Two of these sit on the front of a horizontal bar, 40 mm high, in a ribbon screen printer, and each carries an arm that holds one end of the printing screen and is clamped wherever the frame's length of 650 to 800 mm needs it. Measured from the middle between two M5 threads in the bar, 184 mm apart at half height, the arm's 40 mm wide hanger stands anywhere from 59 mm outward to 28 mm inward, and an 18 mm wide sensor flag up to 89 mm inward; the hanger has a tongue 10 mm wide and 2.5 mm deep, and both are held by slot nuts 22 mm long, 19 mm wide and 6 mm thick. Each arm loads the part with 70 N downward and 55 N lengthwise, 160 mm in front of its face, and 120 are needed a year.

An arm that may stand anywhere calls for a T-slot, and a slot of constant section calls for extrusion: 120 pieces of 312 mm are 37 m of 6063-T6 a year, sawn to length. That length leaves 58 mm or more beyond hanger and flag.

The mouth is 10.2 mm wide, so the 10 mm tongue keeps the hanger from turning. Behind it a chamber 20 mm wide and 7 mm deep takes the nuts. The arm's load tips the hanger about the rail's lower edge and about its own side, both 20 mm from the nut: (70 + 55) N × 160 / 20 = 1000 N. Each 3 mm lip takes half, at most 500 N × 4.9 mm / 33 mm³ = 74 MPa.

The two M5 screws that hold the rail lie inside the slot. Their 9.5 mm counterbores pass through the mouth and go 5.5 mm into the slot's floor, so the 5 mm heads lie below it and the nuts slide over them.

CAD program (build123d, mm):

```python
"""Screen rail. 20 x 40 extrusion with one T-slot; y = 0 is its front."""

from math import radians, sin, tan
from build123d import *

UP = (0, 0, 1)
RIGHT = (1, 0, 0)
BACK = (0, 1, 0)
BOTH = (-1, 1)
CLEAR = {3: 3.4, 4: 4.5, 5: 5.5, 6: 6.6, 8: 9, 10: 11, 16: 17.5}
CAP_HEAD = {3: (5.5, 2.5), 4: (7, 3), 5: (8.5, 4), 6: (10, 5), 8: (13, 6), 10: (16, 8)}  # ISO 4762: head, key
BAR_H = 40
SLIDE_BAR_Y0 = -28
SCREEN_RAIL_Y = -48
SCREEN_RAIL_L = 312
SCREEN_RAIL_SCREW = 92
SCREEN_RAIL_SEAT = 15.5
CUT = Mode.SUBTRACT


def across(axis, level):
    """The sketch plane square to an axis. Its coordinates are (y, z) for X, (x, z) for Y and (x, y) for Z."""
    return {"X": Plane.YZ.offset(level), "Y": Plane.XZ.offset(-level), "Z": Plane.XY.offset(level)}[axis]


def outline(corners):
    """A face from corners (u, v), or (u, v, radius) where the corner is rounded."""
    points, runs = [Vector(c[0], c[1]) for c in corners], []
    for k, (p, corner) in enumerate(zip(points, corners)):
        if len(corner) < 3 or not corner[2]:
            runs.append([p])
            continue
        a, b = (points[k - 1] - p).normalized(), (points[(k + 1) % len(points)] - p).normalized()
        half, r = radians(a.get_angle(b)) / 2, corner[2]
        runs.append([p + a * (r / tan(half)), p + (a + b).normalized() * (r / sin(half) - r), p + b * (r / tan(half))])
    edges = []
    for run, following in zip(runs, runs[1:] + runs[:1]):
        if len(run) == 3:
            edges.append(Edge.make_three_point_arc(*run))
        if (following[0] - run[-1]).length > 1e-6:
            edges.append(Edge.make_line(run[-1], following[0]))
    return Face(Wire(edges))


def rect(u0, u1, v0, v1, r=0):
    return [(u0, v0, r), (u1, v0, r), (u1, v1, r), (u0, v1, r)]


def pad(axis, a, b, *outlines, mode=Mode.ADD):
    """Sketches the outlines and extrudes them from a to b along the axis."""
    with BuildSketch(across(axis, min(a, b))) as sketch:
        add([outline(corners) for corners in outlines])
    extrude(sketch.sketch, abs(b - a), dir={"X": RIGHT, "Y": BACK, "Z": UP}[axis], mode=mode)


def pocket(axis, a, b, *outlines):
    pad(axis, a, b, *outlines, mode=CUT)


def boss(axis, a, b, d, centres=((0, 0),), mode=Mode.ADD):
    with BuildSketch(across(axis, min(a, b))) as sketch:
        with Locations(*centres):
            Circle(d / 2)
    extrude(sketch.sketch, abs(b - a), dir={"X": RIGHT, "Y": BACK, "Z": UP}[axis], mode=mode)


def drill(axis, a, b, d, centres=((0, 0),)):
    boss(axis, a, b, d, centres, CUT)


def counterbore(axis, mouth, seat, far, m, centres=((0, 0),)):
    drill(axis, mouth, far, CLEAR[m], centres)
    drill(axis, mouth, seat, CAP_HEAD[m][0] + 1, centres)


depth = SLIDE_BAR_Y0 - SCREEN_RAIL_Y
with BuildPart() as p:
    pad("X", -SCREEN_RAIL_L / 2, SCREEN_RAIL_L / 2, rect(0, depth, -BAR_H / 2, BAR_H / 2, 1.5))
    pocket("X", -SCREEN_RAIL_L / 2, SCREEN_RAIL_L / 2, rect(0, 4, -5.1, 5.1), rect(3, 10, -10, 10))
    counterbore("Y", 10, SCREEN_RAIL_SEAT, depth, 5, [(s * SCREEN_RAIL_SCREW, 0) for s in BOTH])

result = p.part
```
